Two hollow bars of a cabinet door meet at a right angle and need a corner piece, 4,000 of them a year. Each bar is 25 mm wide and 22 mm deep, with a bore of 22 x 19 mm, and stops 25 mm from the door's outer corner. Its outer front edge is rounded to 8 mm, and the bore follows with 6.5 mm. A self-adhesive gasket runs round the corner on the back face, which must lie flush with the bars. A pull on the door puts about 30 N across a joint, while the door's bonded panel keeps the frame square. Sealant closes each joint at its root.

The rounded outside, two plugs and the yearly number suit an injection moulding. PA6-GF30 is strong enough: 30 N at the tip of a 24 mm leg bends it by only 720 N·mm.

The body fills the 25 x 25 x 22 mm corner, and its three outer edges carry the bars' 8 mm radius. The back stays flat for the gasket. The outer sides lean in by 0.6° towards the front, so the mould can part at the back face, where the line shows least. A slide forms each leg.

The legs stand slightly clear of the bore and grip on crush ribs, 0.08 mm wider than the bore across the leg. The ribs keep clear of the rounded edge, and sealant fills the space between them. One leg's core runs on through the body to a 3 mm wall, which avoids a thick lump. The other ends 1.5 mm inside.

The part in CadQuery (millimetres):

```python
"""Door corner. The door's face lies on z = 0; the legs point along x and y."""

from math import radians, tan
import cadquery as cq

TUBE = 25
WALL = 1.5
LEG_L = 24
LEG_WALL = 1.8  # at the leg's tip
LEG_R = 1.4
RIB_W, RIB_H, RIB_EDGE, RIB_LEAD, RIB_RAMP = 0.6, 0.2, 5, 4, 13  # crush ribs, with sealant between them
GRIP = 0.08  # the ribs stand this much wider than the tube's bore
DRAFT = 0.6
CUBE_WALL, CORE_SINK = 3, 1.5  # one leg's core hollows the cube, the other's ends in its wall
DOOR_T = 22
DOOR_R = 8


def tube_outline(depth, outer_r, inset=0):
    """A tube's outline, its outer corner at the origin; inset gives its bore."""
    return (
        cq.Sketch()
        .rect(TUBE - 2 * inset, depth - 2 * inset)
        .vertices("not (<X and <Y)")
        .fillet(LEG_R)
        .reset()
        .vertices("<X and <Y")
        .fillet(max(outer_r - inset, LEG_R))
        .reset()
        .moved(cq.Location(cq.Vector(TUBE / 2, depth / 2, 0)))
    )


def leg(depth, outer_r):
    """A corner's leg on its shoulder at z = 0: a drafted plug with two straight crush ribs on each face."""
    first = max(RIB_EDGE, outer_r + WALL)  # clear of the rounded edge
    grip = tube_outline(depth, outer_r, WALL - GRIP / 2)
    ribs = (
        cq.Workplane("XY")
        .placeSketch(grip)
        .extrude(LEG_L - RIB_LEAD)
        .faces(">Z")
        .workplane(origin=(0, 0, 0))
        .placeSketch(grip)
        .extrude(RIB_LEAD / 2, taper=RIB_RAMP)
    )
    across = (
        cq.Workplane("XY")
        .pushPoints([(first, depth / 2), (TUBE - RIB_EDGE, depth / 2)])
        .rect(RIB_W, depth)
        .extrude(LEG_L)
    )
    along = (
        cq.Workplane("XY")
        .pushPoints([(TUBE / 2, first), (TUBE / 2, depth - RIB_EDGE)])
        .rect(TUBE, RIB_W)
        .extrude(LEG_L)
    )
    plug = (
        cq.Workplane("XY")
        .placeSketch(tube_outline(depth, outer_r, WALL + RIB_H))
        .extrude(LEG_L, taper=DRAFT)
    )
    return plug.union(ribs.intersect(across.union(along)))


def leg_core(depth, outer_r, sink):
    """The hollow of a leg, which goes on into the cube by sink."""
    mouth = WALL + RIB_H + LEG_L * tan(radians(DRAFT)) + LEG_WALL
    return (
        cq.Workplane("XY")
        .placeSketch(tube_outline(depth, outer_r, mouth))
        .extrude(LEG_L + sink, taper=DRAFT)
        .faces(">Z")
        .edges()
        .fillet(LEG_R / 2)
        .mirror("XY")  # the mouth is at the leg's tip
        .translate((0, 0, LEG_L))
    )


shoulder = cq.Location(cq.Plane(origin=(TUBE, 0, 0), xDir=(0, 1, 0), normal=(1, 0, 0)))
diagonal = (1, -1, 0)


def on_shoulder(body):
    """Places a leg or its core on the cube's x side."""
    return cq.Workplane(obj=body.val().moved(shoulder))


lean = DOOR_T * tan(radians(DRAFT))
origin = cq.Vertex.makeVertex(0, 0, 0)
corner = (
    cq.Workplane("XY")
    .moveTo(lean, lean)
    .rect(TUBE - lean, TUBE - lean, centered=False)
    .workplane(offset=DOOR_T)
    .rect(TUBE, TUBE, centered=False)
    .loft(ruled=True)
    .edges()
    .filter(lambda e: e.distance(origin) < 1)
    .fillet(DOOR_R)
)

plug = on_shoulder(leg(DOOR_T, DOOR_R))
corner = corner.union(plug).union(plug.mirror(diagonal))
corner = corner.cut(on_shoulder(leg_core(DOOR_T, DOOR_R, TUBE - CUBE_WALL)))
corner = corner.cut(on_shoulder(leg_core(DOOR_T, DOOR_R, CORE_SINK)).mirror(diagonal))

result = corner
```
